Operators pour plastic housings into a hopper while robots work behind it. Fit something across the hopper that lets the housings fall through but stops a hand from reaching the outlet below.

The housings are 16 x 22 x 12 mm and arrive in any attitude. Inside, the hopper measures 267 x 215 mm, with walls of 1.5 mm stainless sheet to which your part will be welded. Up to 5 kg of housings may lie on it. The outlet, a gap under the hopper's back wall, begins 82 mm below your part's underside; the walls rise 113 mm above that underside. The arms are kept at least 200 mm behind it; choose openings that ISO 13857 accepts at that distance. Nothing may rust or shed paint into the parts. One per machine, ten machines a year.

Two limits fix the opening. A housing's longest diagonal is √(16² + 22² + 12²) = 29.7 mm, so a larger hole passes it in any attitude. ISO 13857 asks for 200 mm behind square openings of up to 40 mm, and for 120 mm behind those of up to 30 mm. I choose 30 mm squares, cut to +0/−0.2 mm so that they keep within both limits. Squares of 36 mm would guard the arms but not the outlet: fingers could reach it through them. Even 30 mm squares need 38 mm more than the 82 mm there is, so I ask the hopper's designer to have the plate welded in 40 mm higher, 122 mm above the outlet. The walls then rise 73 mm above its underside.

The squares stand at 35 mm pitch, seven by six, which leaves 5 mm bars and fills the hopper with a rim of 13.5 mm at the ends and 5 mm at the long sides. Narrow bars leave little for housings to rest on.

The plate is 4 mm thick. If six bars carry 50 N across 215 mm, each bends to about 17 MPa.

304 stainless welds to the walls and needs no paint. One laser-cut plate replaces a lattice of welded rods and needs no tooling. Its 267 x 215 mm outline fills the hopper, so its rim meets the walls for welding.

CAD program (CadQuery, mm):

```python
"""Hopper grid. Housings pour through it; it keeps a hand from the arms 200 mm behind, and from the outlet only if it is welded in 40 mm higher, 122 mm above the outlet."""

import cadquery as cq

BAR = 30
HOPPER_POSTS = (2190, 2490)
HOPPER_Y = (48, 266)
HOPPER_T = 1.5
GRID_HOLE, GRID_PITCH, GRID_COUNT, GRID_T = 30, 35, (7, 6), 4  # in the hopper; ISO 13857 asks 120 behind a square opening up to 30, so the holes are cut +0/-0.2
HOPPER_WIDE = HOPPER_POSTS[1] - HOPPER_POSTS[0] - BAR

result = (
    cq.Workplane("XY")
    .rect(HOPPER_WIDE - 2 * HOPPER_T, HOPPER_Y[1] - HOPPER_Y[0] - 2 * HOPPER_T)
    .rarray(GRID_PITCH, GRID_PITCH, *GRID_COUNT)
    .rect(GRID_HOLE, GRID_HOLE)
    .extrude(GRID_T)
    .edges("|Z")
    .fillet(3)
)
```
